The top of a bench syringe pump's case, needed 1,000 times a year, carries the pumping mechanism on a deck 82 mm deep and 220 mm long, 68 mm above the base's floor, and a touch screen sloping to the front, which 50 ml spilled on the deck must not reach. The case's sides, level with the deck, and a rail behind it, 1.5 mm higher, are welded on. Measured from the deck's centre, a drive block on the left has M4 threads at 91 and 102 mm and a belt opening of 29 × 14 mm at 100 mm, and a V-block on the right has M4 threads at 81 and 104 mm and a 14 mm spring seat passing down at 94 mm, 28.5 mm to the rear; all these threads lie 20 mm to front and rear, and 133 N pushes the blocks apart. Each block stands on a gasket and has two M3 set screws for its rods, 28.5 mm to front and rear, at 90 mm on the left and 80 mm on the right, which a key reaches from below through the deck. The screen's glass measures 76 × 116 mm, four pressed-in M3 standoffs on 60 × 125 mm carry it, its flat overlay is 89 mm long down the slope, a run lamp beside it snaps into a 4.4 mm hole, three M3 screws 80 mm apart come up from the base 123 mm in front, and the cover may weigh 0.55 kg.

Spills decide the shape here, and weight decides the metal. I laser-cut the cover from 2 mm aluminium 5052-H32 and bend it in one piece, so no seam lies between deck and screen. Its 91 cm³ weigh 0.24 kg; in steel, 91 × 7.85 = 0.71 kg would exceed the limit.

At the deck's front the sheet rises as a dam, 2.5 mm high at its rounded crest. The blocks leave about 134 cm² of deck, where 50 ml would stand 3.7 mm deep, so the dam cannot hold it all. The blocks fill the level ends but for a few millimetres, so nearly all the rest must run off over the rear rail, which is 1 mm lower than the dam. A sudden spill could top the dam before it drains: 50 ml tipped out at once must be tried on the first case, and if any reaches the screen, the rail must be set lower. In front of the dam the sheet falls at 27°. That leaves 104 mm of flat face for the 89 mm overlay. At 45° the same height would leave about 69 mm.

The window is 67 × 107.5 mm, so at least 4.2 mm of glass lies behind its edge all round for a sponge gasket. The nose is rounded to 12 mm outside and returns below with 19 mm of flat, which takes three pressed-in M3 nuts. The other bends have inside radii of one and two thicknesses. Powder coating follows the welding of the case, since weld heat would burn it.

The model, in FreeCAD:

```python
"""Cover. The origin lies 74 mm below the deck's centre, on the bench under the feet; +x is the front, +y the right."""

import FreeCAD as App
import Part
from FreeCAD import Vector
import math

CASE_L, DECK_Z, REAR_X = 226, 74, -46
FOOT_H = 5
COVER_T, SIDE_T, BASE_T = 2, 3, 1
CASE_Z, COVER_L = FOOT_H + BASE_T, CASE_L - 2 * SIDE_T
DAM_X, CREST_X, DAM_H, SLOPE = 41, 47, 3, 27
FOLD_R = 4
NOSE_R = 12
NOSE_X = CREST_X + (DECK_Z + DAM_H - CASE_Z) / math.tan(math.radians(SLOPE))  # where slope and underside would meet
HEM_X = 117  # return under the nose
RAIL_T = 5
PANEL_X = REAR_X + RAIL_T
CASE_LINE = [(PANEL_X, DECK_Z), (DAM_X, DECK_Z), (CREST_X, DECK_Z + DAM_H), (NOSE_X, CASE_Z), (HEM_X, CASE_Z)]
CASE_RADII = [FOLD_R, FOLD_R, NOSE_R]
CASE_SCREW_YS = (-80, 0, 80)
FRONT_SCREW_X = 123
M4_CLEAR = 4.5
CLINCH_D = 4.2
SLOPE_FACE = App.Placement(Vector(CREST_X, 0, DECK_Z + DAM_H), App.Rotation(Vector(0, 1, 0), SLOPE))
SCREEN_S = 58
OPENING_R = 3.5
WINDOW = (67, 107.5)
TFT_HOLES = [(s, y) for s in (-30, 30) for y in (-62.5, 62.5)]
LAMP_AT, LAMP_HOLE = (14.5, 100), 4.4
ROD_X = 28.5
DRIVE_T = 28
VEE_T = 38
DRIVE_Y, VEE_Y = DRIVE_T - CASE_L / 2, CASE_L / 2 - VEE_T  # the blocks' inner faces
SET_SCREW_Y = 5
KEY_HOLE = 3
MOUNT_X = 20
DRIVE_MOUNTS = (6, 17)
VEE_MOUNTS = (6, 29)
BELT_HOLE, BELT_HOLE_Y, BELT_HOLE_R = (29, 14), -15, 3.5  # through the block's floor, its gasket and the deck
POST_X = -28.5
POST_HOLE = 16


def folded(line, radii, t):
    """The section of a folded sheet: one face follows the line, the metal lies to its right."""
    points = [Vector(x, 0, z) for x, z in line]
    normals = [Vector(0, 1, 0).cross(b - a).normalize() for a, b in zip(points, points[1:])]

    def face_line(depth):
        """The sheet's line at a depth into the metal, as edges."""
        edges = []
        start = points[0] + normals[0] * depth
        for corner, radius, n1, n2 in zip(points[1:-1], radii, normals, normals[1:]):
            middle = (n1 + n2).normalize()
            r = radius if n1.cross(n2).y > 0 else -radius  # positive where the line turns right
            centre = corner + middle * (r / middle.dot(n1))
            a, b, c = [centre + n * (depth - r) for n in (n1, middle, n2)]
            edges += [Part.LineSegment(start, a).toShape(), Part.Arc(a, b, c).toShape()]
            start = c
        edges.append(Part.LineSegment(start, points[-1] + normals[-1] * depth).toShape())
        return edges

    rear = Part.LineSegment(points[0] + normals[0] * t, points[0]).toShape()
    hem = Part.LineSegment(points[-1], points[-1] + normals[-1] * t).toShape()
    return Part.Face(Part.Wire(face_line(0) + [hem] + face_line(t)[::-1] + [rear]))


def round_hole(d, x, y):
    """A cutter through a sheet whose upper face is at z = 0."""
    return Part.makeCylinder(d / 2, COVER_T + 2, Vector(x, y, -COVER_T - 1))


def opening(size, r, x, y):
    """A cutter with rounded corners through a sheet whose upper face is at z = 0."""
    length, width = size
    box = Part.makeBox(length, width, COVER_T + 2, Vector(x - length / 2, y - width / 2, -COVER_T - 1))
    return box.makeFillet(r, [e for e in box.Edges if e.BoundBox.ZLength > 1])


def deck_holes(way, mounts):
    """The openings under an end block that lies that way from its inner face."""
    holes = [round_hole(M4_CLEAR, x, way * y) for x in (-MOUNT_X, MOUNT_X) for y in mounts]
    holes += [round_hole(KEY_HOLE, x, way * SET_SCREW_Y) for x in (-ROD_X, ROD_X)]
    if way > 0:
        holes.append(round_hole(POST_HOLE, POST_X, VEE_T / 2))
    else:
        holes.append(opening(BELT_HOLE, BELT_HOLE_R, 0, BELT_HOLE_Y))
    return holes


section = folded(CASE_LINE, CASE_RADII, COVER_T)
cover = section.translated(Vector(0, -COVER_L / 2, 0)).extrude(Vector(0, COVER_L, 0))

cutters = [h.translated(Vector(0, DRIVE_Y, DECK_Z)) for h in deck_holes(-1, DRIVE_MOUNTS)]
cutters += [h.translated(Vector(0, VEE_Y, DECK_Z)) for h in deck_holes(1, VEE_MOUNTS)]

slope_holes = [opening(WINDOW, OPENING_R, SCREEN_S, 0)]
slope_holes += [round_hole(CLINCH_D, SCREEN_S + s, y) for s, y in TFT_HOLES]
slope_holes.append(round_hole(LAMP_HOLE, *LAMP_AT))
cutters += [h.transformed(SLOPE_FACE.toMatrix()) for h in slope_holes]

cutters += [round_hole(CLINCH_D, FRONT_SCREW_X, y).translated(Vector(0, 0, CASE_Z + COVER_T)) for y in CASE_SCREW_YS]

result = cover.cut(cutters)
Part.show(result)
```
